- The end of a servo motor's power cable: three phases on one plug that can be pulled off by hand. 48 V, 4.2 A peak.
- Datum: the plug's sole, at the middle contact; x rearward, y across.
- It sits on a header with three 0.8 mm pins, 2.5 mm apart in y, which stand 3 mm above the sole and up to 0.1 mm off their places. At the front the header has a key, 3.4 mm wide and 2 high, with its face at x -1.2 and its top edges chamfered 0.3 mm. A plug turned round must not go on.
- Contacts: bought sockets, 1.6 x 4.3 mm, with a neck round the outside from 1.3 to 2.1 mm above the mouth, and a solder slot from 3 mm upward. Spring clips inside follow the pin.
- Cores, 1.4 mm over the insulation, come from the front and are soldered in the slots.
- Two stops hang 5.8 mm above the sole.
- 20,000 a year.

The cores are soldered after moulding, so the body must stand the heat and keep three phases apart in little space. I mould it in PBT-GF30 V0 round the sockets, whose necks then lock them in.

The body is 3 x 8 mm and 5.6 high, which leaves 0.2 mm under the stops, so it can't work loose. A 0.8 mm floor lies under the sockets, with coned 1.1 mm mouths that lead in pins standing off their places.

Plastic grips the sockets up to 3.5 mm. Above that the front is open, so each core is laid straight into its slot and soldered in sight. Walls of 0.9 mm stand between the cells and rise above the cores, to keep a stray strand from the next phase.

A keyway, 0.4 deep and 3.7 wide, passes the key with 0.1 mm to spare. Turned round, a plain body isn't surely stopped: its full side overlaps the key by only 0.3 mm, all of it on the key's chamfer, and the mouths let it slip back 0.15 mm, or 0.25 with pins off their places. A hard push can wedge it on and swap two phases. So the back has a rib in its middle, 0.8 mm proud and the full height. Turned round, it reaches x -2.3, or -2.05 when it slips back, and the key's flat top begins at x -1.5, so at least 0.55 mm of the rib lands there. It is only 1.4 mm wide, because the earth lug's barrel hangs over the space behind the plug from 0.9 mm beside the middle, and would catch a wider rib when the plug is pulled off. The keyway's price is only 0.3 mm of plastic in front of the middle socket, which will need care in filling.

The part in FreeCAD (millimetres):

```python
"""Power plug. Moulded round its three sockets, whose solder slots stand in cells with walls between them; z = 0 is its sole."""

import math

import FreeCAD as App
import Part
from FreeCAD import Vector

LEAD_IN = 0.3
RIB_DRAFT = 0.5
CORE_WIRE_D = 1.4  # 0.5 mm2
CONTACT_PITCH = 2.5
CONTACT_NECK = (0.1, 0.8)  # deep, long: it keys a contact into the moulding
HEADER_T = 1
HEADER_KEY = (1.2, 3.4, 2)  # deep, wide, high: it is there to stop a plug that is turned round
PLUG_W = 3
PLUG_L = 8
PLUG_H = 5.6
PLUG_FLOOR = 0.8
PLUG_KEYWAY = 0.4
PLUG_RIB = (0.8, 1.4)  # proud, wide: on a plug that is turned round it lands on the key's flat top. It passes beside the earth lug's barrel
SOCKET_D = 1.6
SOCKET_BORE = 1.1  # the pin may stand 0.1 off its middle: the clip's fingers follow it
SOCKET_BORE_L = 2.6
CORE_H = 5.3  # where the cores are soldered into the sockets, from the header's foot, HEADER_T below the sole


def half_section(*corners):
    """A face through (radius, z) corners, to revolve about z."""
    points = [Vector(r, 0, z) for r, z in corners]
    return Part.Face(Part.makePolygon(points + points[:1]))


def contact_places():
    """U, V and W, across the motor."""
    return [(0, CONTACT_PITCH), (0, 0), (0, -CONTACT_PITCH)]


def neck(radius, z):
    """(radius, z) of a contact's neck, upward from z."""
    deep, long = CONTACT_NECK
    return [(radius, z), (radius - deep, z + deep), (radius - deep, z + long - deep), (radius, z + long)]


def rectangle(width, length, z):
    """A rectangular wire about the z axis."""
    x, y = width / 2, length / 2
    return Part.makePolygon([Vector(-x, -y, z), Vector(x, -y, z), Vector(x, y, z), Vector(-x, y, z), Vector(-x, -y, z)])


def rounded_rectangle(width, length, radius, z):
    """A rectangular wire about the z axis, with round corners."""
    x, y = width / 2, length / 2
    a, b = x - radius, y - radius  # the corners' centres
    d = radius * math.sqrt(0.5)
    edges = [
        Part.LineSegment(Vector(-a, -y, z), Vector(a, -y, z)),
        Part.Arc(Vector(a, -y, z), Vector(a + d, -b - d, z), Vector(x, -b, z)),
        Part.LineSegment(Vector(x, -b, z), Vector(x, b, z)),
        Part.Arc(Vector(x, b, z), Vector(a + d, b + d, z), Vector(a, y, z)),
        Part.LineSegment(Vector(a, y, z), Vector(-a, y, z)),
        Part.Arc(Vector(-a, y, z), Vector(-a - d, b + d, z), Vector(-x, b, z)),
        Part.LineSegment(Vector(-x, b, z), Vector(-x, -b, z)),
        Part.Arc(Vector(-x, -b, z), Vector(-a - d, -b - d, z), Vector(-a, -y, z)),
    ]
    return Part.Wire([edge.toShape() for edge in edges])


mouth, r, sill = SOCKET_BORE / 2, SOCKET_D / 2, CORE_H - HEADER_T - CORE_WIRE_D / 2 - 0.1
draft = PLUG_H * math.tan(math.radians(RIB_DRAFT))

plug = Part.makeLoft([
    rounded_rectangle(PLUG_W, PLUG_L, 1, 0),
    rounded_rectangle(PLUG_W - 2 * draft, PLUG_L - 2 * draft, 1 - draft, PLUG_H),
], True, True)

# The rib on the back
proud, wide = PLUG_RIB
rib = Part.makeLoft([
    rectangle(2 * proud, wide, 0),
    rectangle(2 * proud - 2 * draft, wide - 2 * draft, PLUG_H),
], True, True)
plug = plug.fuse(rib.translated(Vector(PLUG_W / 2, 0, 0))).removeSplitter()

keyway_w = HEADER_KEY[1] + 0.3
plug = plug.cut(Part.makeBox(PLUG_W, keyway_w, PLUG_H, Vector(PLUG_KEYWAY - PLUG_W / 2 - PLUG_W, -keyway_w / 2, 0)))

# Above the sill the cells are open to the front, for the cores
plug = plug.cut(Part.makeBox(PLUG_W, PLUG_L, PLUG_H, Vector(-r - PLUG_W, -PLUG_L / 2, sill)))
cell = Part.Face(Part.Wire([
    Part.LineSegment(Vector(-PLUG_W, -r, sill), Vector(0, -r, sill)).toShape(),
    Part.Arc(Vector(0, -r, sill), Vector(r, 0, sill), Vector(0, r, sill)).toShape(),
    Part.LineSegment(Vector(0, r, sill), Vector(-PLUG_W, r, sill)).toShape(),
    Part.LineSegment(Vector(-PLUG_W, r, sill), Vector(-PLUG_W, -r, sill)).toShape(),
])).extrude(Vector(0, 0, PLUG_H))
for x, y in contact_places():
    plug = plug.cut(cell.translated(Vector(x, y, 0)))
plug = plug.removeSplitter()

# The sockets' seats, and the pins' way in through the floor
seat = half_section(
    (0, 0), (mouth + LEAD_IN, 0), (mouth, LEAD_IN), (mouth, PLUG_FLOOR), (r, PLUG_FLOOR),
    *neck(r, PLUG_FLOOR + SOCKET_BORE_L / 2), (r, sill), (0, sill),
).revolve(Vector(0, 0, 0), Vector(0, 0, 1), 360)
for x, y in contact_places():
    plug = plug.cut(seat.translated(Vector(x, y, 0)))

result = plug.removeSplitter()
Part.show(result)
```
